Each of the 24 teeth in a flat servo motor needs a sleeve that keeps its coil off the iron, at up to 320 V and about 117 °C, through resin impregnation. Heights count from the tooth's face at the air gap: the sleeve has the room from 2.8 mm to 12.5 mm, with an insulating sheet at each end and the yoke behind the farther one. The tooth is a rounded triangle with 4.5 mm corners about (0, 45) and (±8.3, 75.9) from the shaft; the ready-wound coil has 6.1 mm inside corners about the same centres, is 4.7 mm wide and 7.35 mm high, and drops on from the air-gap side. The middle of the slot to the next tooth runs 11.65 mm from those centres. Yearly need: 14,400.

PPS with 40% glass stands the winding's heat and the resin's cure, and 14,400 pieces a year pay for an injection mould.

The sleeve has a 1 mm wall and 0.2 mm of play on the tooth. It widens toward the yoke by 0.5° a side, so it leaves the core easily and still passes inside the coil.

Only the yoke end has a flange, because the finished coil must drop on from the other end. The flange is 1.1 mm thick and holds the coil off the yoke. It reaches 11.4 mm from the corner centres: 0.6 mm past the coil, and 0.5 mm short of the next former's flange.

At the air-gap end the wall stands 1.25 mm past the last turn, which lengthens the way from copper to tooth. A 0.25 mm fillet joins wall and flange and stays clear of the coil.

The part in build123d (millimetres):

```python
"""Coil former."""

import math
from build123d import *

FLOOR_H = 22.5
DISC_T = 6
AIR_GAP = 0.8
TOOTH_ANGLES = range(0, 360, 30)
SLOT_ANGLE = TOOTH_ANGLES.step / 2
YOKE_T = 6
TOOTH_NOSE_R, TOOTH_SIDE, TOOTH_ROUND = 45, 32, 4.5
TOOTH_FACE = DISC_T / 2 + AIR_GAP
SEGMENT_H = FLOOR_H - TOOTH_FACE
TOOTH_H = SEGMENT_H - YOKE_T
SHOE_T = 2.5
LINER_T = 0.2
FORMER_T, FORMER_FLANGE_T, FORMER_FLANGE_R, FORMER_DRAFT, FORMER_PLAY = 1, 1.1, 11.4, 0.5, 0.2
FORMER_TOP, FORMER_FOOT = SHOE_T + LINER_T + 0.1, TOOTH_H - LINER_T


def slope(degrees):
    return math.tan(math.radians(degrees))


def spot(radius, angle):
    """A place on a circle; the angle counts from the top."""
    return (-radius * math.sin(math.radians(angle)), radius * math.cos(math.radians(angle)))


def tooth_corners():
    """Centres of the tooth's three round corners; its flanks run along the slots."""
    x, y = spot(TOOTH_SIDE, -SLOT_ANGLE)
    return [(0, TOOTH_NOSE_R), (x, TOOTH_NOSE_R + y), (-x, TOOTH_NOSE_R + y)]


def tooth_face(radius):
    with BuildSketch(mode=Mode.PRIVATE) as face:
        Polygon(*tooth_corners(), align=None)
        offset(amount=radius)
    return face.sketch


def former_taper(radius):
    """A body of the tooth's outline that widens toward the yoke."""
    with BuildPart(mode=Mode.PRIVATE) as body:
        loft([Pos(0, 0, z) * tooth_face(radius + (z - FORMER_TOP) * slope(FORMER_DRAFT)).face() for z in (FORMER_TOP, FORMER_FOOT)], ruled=True)
    return body.part


with BuildPart() as former:
    add(former_taper(TOOTH_ROUND + FORMER_PLAY + FORMER_T))
    extrude(Pos(0, 0, FORMER_FOOT - FORMER_FLANGE_T) * tooth_face(FORMER_FLANGE_R), FORMER_FLANGE_T)
    fillet(former.faces().filter_by(Plane.XY).sort_by(Axis.Z)[1].inner_wires()[0].edges(), FORMER_T / 4)
    add(former_taper(TOOTH_ROUND + FORMER_PLAY), mode=Mode.SUBTRACT)

result = former.part
```
